Two of a drone's four legs need this bracket, 60 a year, which joins a 12 mm glass fibre rod to the flat belly. The rod leans outward at 35 degrees from upright. Take the point where its axis meets the belly as datum, with y outward and x to the right when looking outward. M4 threads sit above the belly sheet at (-20.5, 3.0), (18.9, 26.6) and (-12.0, 78.1) mm. The bay wall, of 0.76 mm sheet, stands on the belly sheet and stiffens it; its outer face runs through (-20.5, -12.4) and (0, -13.8) mm. A hollow leg shell surrounds the rod and is guided on the bracket by a square opening of 16.6 mm, 33 to 35 mm down the axis. In a hard landing on a slippery floor the foot, 192 mm outboard, is pushed up with 720 N. The leg must come off with a hand key.

The rod is a spring, and the bracket has to hold its end rigidly. A square boss, 16 mm across and 45 mm long, follows the 35 degree lean and fits the shell's opening with 0.3 mm on each side. The rod is bonded in its 12.1 mm bore. The square also stops the shell from turning.

A rib supports the outward side of the boss to 15 mm down the axis from the flange. Just beyond it the bending moment is 720 N x 179 mm = 129 N·m. The bored square has a section modulus of 551 mm³, so it sees 234 MPa without help from the rod. That is close to the yield of 6061, so the piece is milled from 7075, which yields at 503 MPa.

The flange is 6 mm thick and branches to the three screws instead of filling the area between them, which saves weight. Its heel, beside the inner screw, reaches under the bay wall and bears there. Inside corners are blended with 10 mm in plan and 5 mm on the boss's inner and outward sides, which suits ordinary cutters. Along its two flanks the boss meets the flange in a square corner, as an end mill leaves it.

The model, in build123d:

```python
"""Mirrored leg socket. The origin is on the rod's axis at the flange's underside, 6 mm below the brief's datum and 4.2 mm outward of it."""

import math
from build123d import *

LENGTH = 1599
WIDTH = 1695
PROP_D = 716
MOTOR_X, MOTOR_Y = (LENGTH - PROP_D) / 2, (WIDTH - PROP_D) / 2
ARM_ANGLE = 55
CORNERS = {"front left": (-1, -1), "rear left": (1, -1), "rear right": (1, 1), "front right": (-1, 1)}
CLEAR = {2.5: 2.9, 3: 3.4, 4: 4.5, 5: 5.5}  # clearance holes
BLOCK_AT = (-448, -388)
BLOCK_BOLT_Y = 23
HIP_X = 183
HIP_Y = 112
LEG_YAW = 4
LEG_SPLAY = 35
HIP_T, HIP_RIM, HIP_BLEND, HEEL_Y = 6, 5.5, 10, 91.5  # the socket's flange, whose heel reaches under the bay wall
HIP_WAIST = (-8, 10, 16, 32, 54)  # along the flange: its back, the roots of its arms, and the end of its rib
BOSS, BOSS_L, BOSS_R, HIP_RIB_AT = 16, 45, 5, 15  # the square boss round the spar, and where on it the rib begins
SPAR_D = 12
SPAR_PLAY = 0.1
ON = (Align.CENTER, Align.CENTER, Align.MIN)
UNDER = (Align.CENTER, Align.CENTER, Align.MAX)


def tan(angle):
    return math.tan(math.radians(angle))


def on_arm(along, beside=0, corner=(1, 1)):
    """A point in plan, from the motor's axis along the arm and beside it toward the body's middle."""
    p = Vector(MOTOR_X, MOTOR_Y) + Vector(along, beside).rotate(Axis.Z, ARM_ANGLE)
    return corner[0] * p.X, corner[1] * p.Y


def on_hip(x, y):
    """A point in plan, seen from the rear right leg's head, with y the way in which the leg leans."""
    return tuple(Vector(x - HIP_X, y - HIP_Y).rotate(Axis.Z, LEG_YAW))[:2]


def outline(points):
    """A flat face within the points, whichever way round they run."""
    face = Face(Wire.make_polygon(points))
    return face if face.normal_at().Z > 0 else -face


ROOT_BOLTS = [on_arm(u, v, c) for c in CORNERS.values() for u in BLOCK_AT for v in (-BLOCK_BOLT_Y, BLOCK_BOLT_Y)]
FREE_BOLTS = ROOT_BOLTS[2::4]  # the other three under each root also hold the leg
HIP_BOLTS = [p for p in ROOT_BOLTS if p not in FREE_BOLTS]
HIP_HOLES = [on_hip(x, y) for x, y in HIP_BOLTS if x > 0 and y > 0]
LEAN = Rot(LEG_SPLAY, 0, 0)  # turns -z into the leg's direction


def on_leg(along, out):
    """A point in the plane of the leg's lean, so far down its axis and so far outward of it."""
    return tuple(Vector(out, -along).rotate(Axis.Z, LEG_SPLAY))[:2]


def hip_plan():
    """The flange reaches three root screws, and with its heel it bears on the bay wall."""
    (inner, side, outer), (back, fork, waist, neck, end), flank = HIP_HOLES, HIP_WAIST, HIP_RIM - BOSS / 2
    heel = on_hip(on_arm(BLOCK_AT[0], -BLOCK_BOLT_Y)[0], HEEL_Y + HIP_RIM)
    with BuildSketch() as plan:
        add(outline([heel, inner, (1 - flank, waist), outer, (flank, end), (flank, neck), side, (flank, fork), (flank, back)]))
        offset(amount=HIP_RIM + HIP_BLEND)
        offset(amount=-HIP_BLEND)
    return plan.sketch


KEEL = [(HIP_WAIST[0] - HIP_RIM, 0), on_leg(-BOSS / 2 * tan(LEG_SPLAY), -BOSS / 2), on_leg(BOSS_L, -BOSS / 2), on_leg(BOSS_L, BOSS / 2), on_leg(HIP_RIB_AT, BOSS / 2), (HIP_WAIST[-1], 0)]


def hip_keel():
    """The boss from the side, with the rib that runs from it toward the outer screw."""
    with BuildSketch() as keel:
        add(outline([(KEEL[0][0], HIP_T), *KEEL, (KEEL[-1][0], HIP_T)]))
        fillet([keel.vertices().sort_by_distance((*root, 0))[0] for root in (KEEL[1], KEEL[-2])], BOSS_R)
    return keel.sketch


def make_leg_socket():
    """For the front left and the rear right leg, whose spar is bonded in. z = 0 is the flange's underside."""
    plan, keel = hip_plan(), hip_keel()
    with BuildPart() as socket:
        with BuildSketch(Plane.YZ):
            add(keel)
        extrude(amount=BOSS / 2, both=True)
        extrude(plan, amount=-BOSS_L, mode=Mode.INTERSECT)
        extrude(plan, amount=HIP_T)
        with Locations(*HIP_HOLES):
            Cylinder(CLEAR[4] / 2, HIP_T, align=ON, mode=Mode.SUBTRACT)
        with Locations(LEAN):
            Cylinder((SPAR_D + SPAR_PLAY) / 2, BOSS_L, align=UNDER, mode=Mode.SUBTRACT)
    return socket.part


other = make_leg_socket()
with BuildPart() as socket:
    add(other)
    mirror(about=Plane.YZ, mode=Mode.REPLACE)

result = socket.part
```
